- Encloses the leads that leave a control box on a water monitor, and carries their four cable glands.
- It hangs under the box's 5 mm aluminium base plate. Datum: the plate's underside, x to the right and y ahead from the cover's middle.
- Leads come down through a slot 64 × 18, centred at y 44.5. Two M4 threads go through the plate into the box at x 0, y −45.5 and y 4.5; their screws are set in sealing thread locker.
- The heads of two of the box's own screws, 7 across and 4 high, hang from the plate inside the cover, at x −39, y −57.5 and y 57.5.
- Glands point down: one M16 × 1.5 at (−18, −23.5); M12 × 1.5 at (20, −23.5), (−18, 32.5) and (20, 32.5). Their threads are 8 long.
- The thickest lead is 8 mm and bends no tighter than 26.
- A flat rubber gasket, 1 mm thick when squeezed, seals the joint.
- A drive housing stands at x 51.
- IP65, under heavy spray and vibration. 60 a year.

Four glands need a stiff, threaded floor under a deep, tight box. At 60 a year a sand casting in A356 gives that without an expensive tool. Rim and floor are faced, drilled and tapped; then it is tumbled and powder-coated.

The cover is 98 × 135 at the rim and 59 deep, which leaves 51 inside for the leads to turn from slot to glands. At 49 from the middle it clears the drive housing by 2. The walls are 4.5 thick and lean in by 8°, so that the pattern draws easily from the sand. They clear the heads of the box's screws by 1.5.

The floor is 8 thick, to hold the glands' full thread.

A rib 12 wide runs from the rear wall past both screw places, between the glands. Two 4.5 mm holes pass through its full height. Long M4 screws thus clamp solid metal against the gasket and do not bow the floor. Upright over the full 51, the rib's sides and end would tear the sand, so they have 2° of draft: the rib is 12 wide at the rim and 15.6 at the floor, which still leaves 2.2 to the M16 hole.

The model, in FreeCAD:

```python
"""Gland cover. It hangs under the box plate, and its faced floor is tapped for the four cable glands.

Here z = 0 is the rim, 1 below the plate's underside, and the cover's middle lies at x -153, y 87.5.
"""

from math import radians, tan
import FreeCAD as App
import Part
from FreeCAD import Vector

CLEAR = {3: 3.4, 4: 4.5, 5: 5.5, 6: 6.6, 8: 9, 10: 11, 12: 13.5, 16: 18}
BOX_V = (20, 155)
BOX_WALL = 4
SUMP_U = -153
SUMP_HIGH = 59
SUMP_SCREWS = [(-153, 42), (-153, 92)]
SUMP_GLANDS = [(16, (-171, 64)), (12, (-133, 64)), (12, (-171, 120)), (12, (-133, 120))]


def oblong(size, r, at=(0, 0), z=0):
    """A closed wire round a rectangle with corners of radius r."""
    arcs = []
    for k, (i, j) in enumerate(((1, 1), (-1, 1), (-1, -1), (1, -1))):
        centre = Vector(at[0] + i * (size[0] / 2 - r), at[1] + j * (size[1] / 2 - r), z)
        arcs.append(Part.makeCircle(r, centre, Vector(0, 0, 1), 90 * k, 90 * k + 90))
    edges = []
    for arc, following in zip(arcs, arcs[1:] + arcs[:1]):
        edges += [arc, Part.makeLine(arc.Vertexes[-1].Point, following.Vertexes[0].Point)]
    return Part.Wire(edges)


def drill(shape, points, d, depth, z):
    """Cuts holes into the shape, from the level z down."""
    return shape.cut([Part.makeCylinder(d / 2, depth, Vector(x, y, z - depth)) for x, y in points])


def fillet_floor(shape, r, z):
    return shape.makeFillet(r, [e for e in shape.Edges if abs(e.CenterOfMass.z - z) < 1e-3])


BOX_MIDDLE = sum(BOX_V) / 2
BOX_LONG = BOX_V[1] - BOX_V[0]
SUMP_WIDE = 98
SUMP_FLOOR = 8
SUMP_DRAFT = 8
RIB_DRAFT = 2


def sump_plan(inside=0, deep=0):
    less = 2 * (inside + deep * tan(radians(SUMP_DRAFT)))
    return oblong((SUMP_WIDE - less, BOX_LONG - less), 7 - 0.8 * inside, (SUMP_U, BOX_MIDDLE), -deep)


def sump_rib(deep=0):
    """It runs from the rear wall to the second screw, and widens toward the floor, so that it draws from the sand."""
    more = 2 * deep * tan(radians(RIB_DRAFT))
    return oblong((12 + more, 2 * (SUMP_SCREWS[1][1] + 6 - BOX_V[0]) + more), 5.5 + more / 2, (SUMP_U, BOX_V[0]), -deep)


def sump_body():
    body = Part.makeLoft([sump_plan(0, deep) for deep in (0, SUMP_HIGH)], True, True)
    return fillet_floor(body, 5, -SUMP_HIGH)


def sump_room():
    room = Part.makeLoft([sump_plan(BOX_WALL + 0.5, deep) for deep in (0, SUMP_HIGH - SUMP_FLOOR)], True, True)
    room = fillet_floor(room, 2.5, SUMP_FLOOR - SUMP_HIGH)
    rib = Part.makeLoft([sump_rib(deep) for deep in (0, SUMP_HIGH)], True, True)
    return room.cut(rib)


part = sump_body().cut(sump_room())
part = drill(part, SUMP_SCREWS, CLEAR[4], SUMP_HIGH, 0)
for m, at in SUMP_GLANDS:
    part = drill(part, [at], m, SUMP_FLOOR, SUMP_FLOOR - SUMP_HIGH)

result = part
Part.show(result)
```
